- Holds motor, rear bearing, brake and drive board inside a robot joint. Datum: the reducer's mounting face; distances run backward.
- Reducer: 147 mm flange with twelve M5 on 132 mm; a 115 mm body reaches 32.5 mm in. Peak torque 433 N m.
- Stator: 115 mm outside, 43.5 to 68.5 mm, windings to 75 mm. Air gap to the rotor: 0.6 mm.
- Bearing 30 x 42 x 7 mm, front at 78 mm. Its place along the axis varies with the reducer's length.
- Brake: 104 mm outside, 86 to 106 mm, three M4 on 90 mm, 5 N m.
- Round board, 120 mm, at 121 mm: three M3 and two 2 mm pins on 113 mm. It and the brake need cooling.
- Housing: 122 mm bore behind a shoulder in a 148 mm mouth; a 3 mm pin on 132 mm clocks this part.
- Motor leads pass 45 mm off axis. Two set screws, at 109 and 115 mm, need a key from the side.
- 40 a year.

The 0.6 mm air gap decides the shape: reducer, stator and bearing must share one axis. I turn their seats from the front in one chucking, a 115.05 mm bore for reducer and stator and a 42.02 mm bore for the bearing. A lip behind the stator stops it at 68.5 mm.

The bearing sits in an 8 mm wall. It is 7 mm wide, so 1 mm stays free before the brake and the reducer alone sets the rotor's place.

Behind the wall a skirt with a 104.12 mm bore centres the brake. It is almost 9 mm thick, enough for the board's threads and pins in its end, and leads heat from both to the housing. Aluminium 6061-T6 conducts well and turns easily.

The 6 mm flange is clamped between reducer and housing by the reducer's own twelve screws, and a 3.1 mm hole fits the clocking pin. A 13 mm hole in the wall passes the leads, and a 12 mm hole through the skirt admits the key.

CAD program (CadQuery, mm):

```python
"""Large support. The reducer's mounting face, from which the brief measures, lies at z = -28; backward is toward -z."""

import math
import cadquery as cq

PITCH = {3: 0.5, 4: 0.7, 5: 0.8, 6: 1, 8: 1.25, 10: 1.5, 12: 1.75}
CLEAR = {3: 3.4, 4: 4.5, 5: 5.5, 6: 6.6, 8: 9, 10: 11}
LEAD_IN = 0.5
SLIP = 0.04
SEAM_PLAY = 0.12
BOND = 0.05
DOWEL_GRIP = 0.01
OUTPUT_Z = -3
REAR_PLAY = 1  # between rear bearing and brake: the bearing finds its place in the support, whatever the reducer's length
BOARD_GAP = 15
STUD_ANGLES = (55, 180, 305)
BOARD_PIN = 2
BOARD_PIN_LONG = 6
RING_HUB = 5
RING_LIP = 0.8
RING_GAP = 0.5
KEY_HOLE = 12
KEY_ANGLE = 150
PIN_SLOT = (3.1, 5)
PIN_ANGLE = 195

GEAR_OD, GEAR_PCD, GEAR_M, GEAR_OUT_Z, GEAR_LONG = 147, 132, 5, 25, 65.5
MOTOR_OD, MOTOR_STACK, MOTOR_ENDS, MOTOR_RIM = 115, 25, 6.5, 2.8
BRAKE_OD, BRAKE_T, BRAKE_PCD, BRAKE_M = 104, 20, 90, 4
SUPPORT_OD, SUPPORT_FLANGE = 122, 6
BEARING = (30, 42, 7)
LEAD_R, LEAD_HOLE = 45, 13
GEAR_SCREWS = 12
BRAKE_ANGLE = 60

seat = OUTPUT_Z - GEAR_OUT_Z
shoulder = seat - SUPPORT_FLANGE
stack = OUTPUT_Z + 1 - GEAR_LONG - 4 - MOTOR_STACK  # rear face of the laminations
wall_front = stack - MOTOR_ENDS - 3
wall_back = wall_front - BEARING[2] - REAR_PLAY
brake_back = wall_back - BRAKE_T
carrier_end = brake_back - RING_GAP - RING_HUB
board = brake_back - BOARD_GAP
skirt = (SUPPORT_OD + BRAKE_OD) / 2
studs = [(skirt / 2 * math.cos(math.radians(a)), skirt / 2 * math.sin(math.radians(a))) for a in STUD_ANGLES]


def circle_of(pcd, count, start=0):
    return [(pcd / 2 * math.cos(a), pcd / 2 * math.sin(a)) for a in (math.radians(start + 360 * k / count) for k in range(count))]


def rod(d, z0, z1, at):
    """Cylinders along the z of each place."""
    return cq.Workplane("XY", origin=(0, 0, z0)).pushPoints(at).circle(d / 2).extrude(z1 - z0)


def support_inside():
    """The bores, from the reducer's seat back."""
    stator = (MOTOR_OD + BOND) / 2
    windings = MOTOR_OD / 2 - MOTOR_RIM + 0.7
    bearing = (BEARING[1] + SLIP / 2) / 2
    return [(stator + LEAD_IN, seat), (stator, seat - LEAD_IN), (stator, stack), (windings, stack), (windings, wall_front),
            (bearing, wall_front), (bearing, wall_back)]


def support_skirt():
    """From the end that the drive lies on, the bore that centres the brake. The skirt takes the heat of both to the housing."""
    r = (BRAKE_OD + SEAM_PLAY) / 2
    return [(r + LEAD_IN, board), (r, board + LEAD_IN), (r, wall_back)]


def support_outside():
    r = (SUPPORT_OD - SEAM_PLAY) / 2
    return [(r - 0.4, board), (r, board + 0.4), (r, shoulder), (GEAR_OD / 2, shoulder), (GEAR_OD / 2, seat)]


key_out = (math.cos(math.radians(KEY_ANGLE)), math.sin(math.radians(KEY_ANGLE)), 0)
key_place = cq.Plane(
    origin=(SUPPORT_OD / 2 * key_out[0], SUPPORT_OD / 2 * key_out[1], carrier_end - (RING_LIP + RING_GAP) / 2),
    xDir=(0, 0, 1),
    normal=key_out,
)
key_hole = cq.Workplane(key_place).circle(KEY_HOLE / 2).extrude((BRAKE_OD - SUPPORT_OD) / 2 - 2)

support = (
    cq.Workplane("XZ")
    .polyline(support_inside() + support_skirt()[::-1] + support_outside())
    .close()
    .revolve(360, (0, 0), (0, 1))
    .cut(rod(CLEAR[GEAR_M], seat, shoulder, circle_of(GEAR_PCD, GEAR_SCREWS)))
    .cut(rod(PIN_SLOT[0], seat, shoulder, circle_of(GEAR_PCD, 1, PIN_ANGLE)))
    .cut(rod(BRAKE_M, wall_front, wall_back, circle_of(BRAKE_PCD, 3, BRAKE_ANGLE)))
    .cut(rod(LEAD_HOLE, wall_front, wall_back, [(0, LEAD_R)]))
    .cut(key_hole)
    # Tapped holes, with the tap drill's run-out.
    .cut(rod(3, board, board + 6, studs))
    .cut(rod(3 - PITCH[3], board, board + 6 + 2 * PITCH[3], studs))
    .cut(rod(BOARD_PIN - DOWEL_GRIP, board, board + BOARD_PIN_LONG, circle_of(skirt, 2, PIN_ANGLE)))
)

result = support
```
